The part links a servo's output horn to the pinion that moves both jaws of a robot gripper.
- Datum: the horn's face, z = 0, on the servo's axis.
- Horn: 20.5 mm across, with a centring boss of 7.96 mm, 2 mm high, and M2 threads on a 16 mm circle every 45°.
- The horn looks into a 20.5 mm hole, which ends at z = 4.
- Pinion: bore 8 mm, from z = 16 to 28. An M4 set screw at z = 20 locks it.
- Torque: 0.8 N m for long, 4.1 at stall, both ways, through about 190°.
- Two opposed racks push on the pinion, so their side forces cancel.
- The guides lie open to dust. Yearly need: 300.

Torque is the only real load, and the part is round, so it is turned from C45 in one piece, 28 mm long.

A flange 20 mm across and 2.5 mm thick lies on the horn with four M2 screws. At stall each takes 4.1 N m / 4 / 8 mm = 128 N. A recess of 8 mm, 2.5 deep, fits over the horn's boss, centres the shaft and leaves 0.5 mm below its floor.

The neck is 11.5 mm thick, and its step at z = 16 sets the pinion's height. Where the recess meets the neck only a ring from 8 to 11.5 mm carries on; it sees about 18 MPa. The 7.98 mm seat above, with its flat, sees about 50 MPa, which C45 bears without hardening. A flat 0.5 mm deep gives the set screw a face to press on, so that the pinion can't creep round and its burr doesn't jam the bore.

The model, in build123d:

```python
"""Pinion shaft. Here z counts from the gripper's tool face, so the horn's face, the brief's z = 0, lies at z = 70."""

import math
from dataclasses import dataclass
from build123d import *

PITCH = {2: 0.4, 2.5: 0.45, 3: 0.5, 4: 0.7, 5: 0.8, 6: 1, 8: 1.25}
LEAD_IN = 0.4
GROUND_SLIP = 0.02
BED_Z = 68
BED_FLOOR = 6
CARRIAGE_SIZE = (20, 29, 10)
HORN, HORN_BOSS, HORN_CIRCLE = (20.5, 2), (8, 2), 16  # the servo's horn, HN12
PINION_BORE, PINION_FLAT, PINION_NECK, HORN_FLANGE = 8, 0.5, 11.5, (20, 2.5)
RACK_THICK = 5
SLIDER_THICK = 9
RAIL_Z = BED_Z + BED_FLOOR
SLIDER_Z = RAIL_Z + CARRIAGE_SIZE[2]
RACK_Z = SLIDER_Z + SLIDER_THICK
PINION_Z = RACK_Z - 7


@dataclass(frozen=True)
class Holes:
    """Like holes. Each place has its origin at the mouth and z out of the piece; a tapped hole has its thread's depth."""
    places: list
    d: float
    depth: float
    tapped: bool = False
    blind: bool = False
    reamed: bool = False
    counterbore: tuple = None
    countersink: float = 0
    fine: float = 0

    pitch = property(lambda h: h.fine or PITCH[h.d])
    drill = property(lambda h: round(h.d - h.pitch, 2) if h.tapped else round(h.d - 0.2, 1) if h.reamed else h.d)
    drill_depth = property(lambda h: h.depth + (3 * h.pitch if h.tapped else 0.6) * h.blind)


def polar(radius, degrees):
    return radius * math.cos(math.radians(degrees)), radius * math.sin(math.radians(degrees))


def spaced(count):
    """Even angles that straddle the x and y axes."""
    return [360 / count * (k + 0.5) for k in range(count)]


FLIP = Rot(180, 0, 0)


def on_circle(circle, angles, z, down=False):
    return [Pos(*polar(circle / 2, a), z) * (FLIP if down else Pos()) for a in angles]


def chamfered(outline):
    """An outline's corners; a third number is a chamfer of that size."""
    points = []
    for before, corner, after in zip([outline[-1], *outline], outline, [*outline[1:], outline[0]]):
        if len(corner) == 2:
            points.append(tuple(corner))
            continue
        for other in (before, after):
            share = corner[2] / math.dist(corner[:2], other[:2])
            points.append(tuple(c + share * (o - c) for c, o in zip(corner[:2], other[:2])))
    return points


def section(outline, plane=Plane.XZ):
    """The sketch of an outline; for a turned piece, of (radius, z) corners."""
    with BuildSketch(plane) as sketch:
        with BuildLine():
            Polyline(*chamfered(outline), close=True)
        make_face()
    return sketch.sketch


def drill(*groups):
    """Cuts holes in the part that is being built."""
    for holes in groups:
        r, mouth = holes.d / 2, 0.6
        if holes.counterbore:
            outline = [(holes.counterbore[0] / 2, mouth), (holes.counterbore[0] / 2, -holes.counterbore[1]), (r, -holes.counterbore[1])]
        elif holes.countersink:
            outline = [(holes.countersink / 2, mouth), (holes.countersink / 2, 0), (r, r - holes.countersink / 2)]
        else:
            outline = [(r, mouth)]
        outline.append((r, -holes.depth))
        if holes.blind:
            outline += [(holes.drill / 2, -holes.depth), (holes.drill / 2, -holes.drill_depth), (0, -holes.drill_depth - 0.3 * holes.drill)]
        else:
            outline.append((0, -holes.depth))
        cutter = revolve(section([(0, mouth), *outline]), Axis.Z, mode=Mode.PRIVATE)
        with Locations(*holes.places):
            add(cutter, mode=Mode.SUBTRACT)


HORN_Z = BED_Z + HORN[1]


def pinion_shaft_outline():
    """Centred on the horn's boss. The two racks push against each other, so the servo's bearing carries no side load."""
    back, floor, seat, top = HORN_Z + HORN_FLANGE[1], HORN_Z + HORN_BOSS[1] + 0.5, (PINION_BORE - GROUND_SLIP) / 2, RACK_Z + RACK_THICK
    return [(0, floor), (HORN_BOSS[0] / 2, floor), (HORN_BOSS[0] / 2, HORN_Z, LEAD_IN), (HORN_FLANGE[0] / 2, HORN_Z), (HORN_FLANGE[0] / 2, back), (PINION_NECK / 2, back),
            (PINION_NECK / 2, PINION_Z, LEAD_IN), (seat, PINION_Z), (seat, top, LEAD_IN), (0, top)]


def pinion_shaft_holes():
    return Holes(on_circle(HORN_CIRCLE, spaced(4), HORN_Z, True), 2.2, HORN_FLANGE[1])


with BuildPart() as shaft:
    revolve(section(pinion_shaft_outline()), Axis.Z)
    with Locations((0, PINION_BORE / 2, PINION_Z)):  # the flat for the pinion's set screw
        Box(PINION_BORE, 2 * PINION_FLAT, 20, align=(Align.CENTER, Align.CENTER, Align.MIN), mode=Mode.SUBTRACT)
    drill(pinion_shaft_holes())

result = shaft.part
```
